A benchtop plate sealer opens its drawer with a worm gear motor and a rack. This gear sits on the motor's shaft and drives the rack. Heights are from the top face of the plate that carries the motor.

- Motor shaft: 6 mm, with a flat 2.5 mm from its axis, ending 8.5 mm up. A recess 17 mm wide and 2 mm deep surrounds it.
- Rack: acetal, module 1, 20° pressure angle, pitch line 10 mm from the shaft's axis. Its teeth lie 4 to 11 mm up, with a web closing the space above.
- Backlash: 0.25 mm in all; the rack's teeth give half.
- Motor screws: heads 1.65 mm high, starting 9.9 mm from the axis.
- Motion: 136 mm in about 2 s at 66 rpm.
- Torque: 0.25 N m rated, about 0.3 N m at the current limit (estimate).
- Fixing must be reachable from the side, above the plate.
- Quantity: 1,000 a year.

The 10 mm pitch radius fixes 20 teeth at module 1. One turn moves the drawer 62.8 mm, so 136 mm takes 2.2 turns, or 2.0 s at 66 rpm.

The gear is turned and hobbed from brass C360, which cuts freely and runs well on acetal. At the current limit the teeth push 300 / 10 = 30 N. Over the 6 mm that mesh, that is about 30 / (6 × 1 × 0.32) = 16 MPa at the root.

The 6.5 mm toothed face starts 3.5 mm up, above the motor's screw heads, and ends 1 mm below the rack's web. Each tooth is 0.125 mm thinner than nominal, which is this gear's half of the backlash.

A 15 mm hub reaches down into the recess. It is smaller than the 17.5 mm root circle, so the hob runs out without touching it. An M3 × 5 set screw on the shaft's flat ends flush with the hub. Its hole fits between the plate's face, 0.2 mm below, and the teeth, 0.3 mm above.

CAD program (FreeCAD, mm):

```python
"""Pinion. z = 0 is the lower end of the hub, 1.48 mm below the top face of the plate that carries the motor."""

import FreeCAD as App
import Part
from FreeCAD import Vector
from math import acos, cos, pi, radians, sin, tan

MODULE = 1
TEETH = 20
BACKLASH = 0.25
PINION_HUB, PINION_FACE, PINION_BORE, PINION_SCREW_Z = (15, 5), 6.5, 6, 3.2
RIGHT = Vector(1, 0, 0)
UP = Vector(0, 0, 1)

pitch = MODULE * TEETH / 2
root, tip = pitch - 1.25 * MODULE, pitch + MODULE
base = pitch * cos(radians(20))


def involute(a):
    return tan(a) - a


def half(r):
    """Half the angle that a tooth takes up at radius r."""
    return (pi * MODULE / 4 - BACKLASH / 4) / pitch + involute(radians(20)) - involute(acos(min(base / r, 1)))


def flank(r, s, turn):
    """The point at radius r on side s of the tooth that stands at angle turn."""
    a = turn + s * half(r)
    return Vector(r * cos(a), r * sin(a), PINION_HUB[1])


edges = []
for i in range(TEETH):
    turn = 2 * pi * i / TEETH
    following = 2 * pi * (i + 1) / TEETH
    middle = (turn + following) / 2
    gap = Vector(root * cos(middle), root * sin(middle), PINION_HUB[1])
    edges += [
        Part.LineSegment(flank(root, -1, turn), flank(base, -1, turn)).toShape(),
        Part.Arc(flank(base, -1, turn), flank(pitch + 0.2, -1, turn), flank(tip, -1, turn)).toShape(),
        Part.LineSegment(flank(tip, -1, turn), flank(tip, 1, turn)).toShape(),
        Part.Arc(flank(tip, 1, turn), flank(pitch + 0.2, 1, turn), flank(base, 1, turn)).toShape(),
        Part.LineSegment(flank(base, 1, turn), flank(root, 1, turn)).toShape(),
        Part.Arc(flank(root, 1, turn), gap, flank(root, -1, following)).toShape(),
    ]
gear = Part.Face(Part.Wire(edges)).extrude(UP * PINION_FACE)

hub = Part.makeCylinder(PINION_HUB[0] / 2, PINION_HUB[1])
bore = Part.makeCylinder(PINION_BORE / 2, PINION_HUB[1] + PINION_FACE)
screw = Part.makeCylinder(3 / 2, PINION_HUB[0] / 2, Vector(0, 0, PINION_SCREW_Z), RIGHT)
pinion = hub.fuse(gear).removeSplitter().cut(bore).cut(screw)

result = pinion
Part.show(result)
```
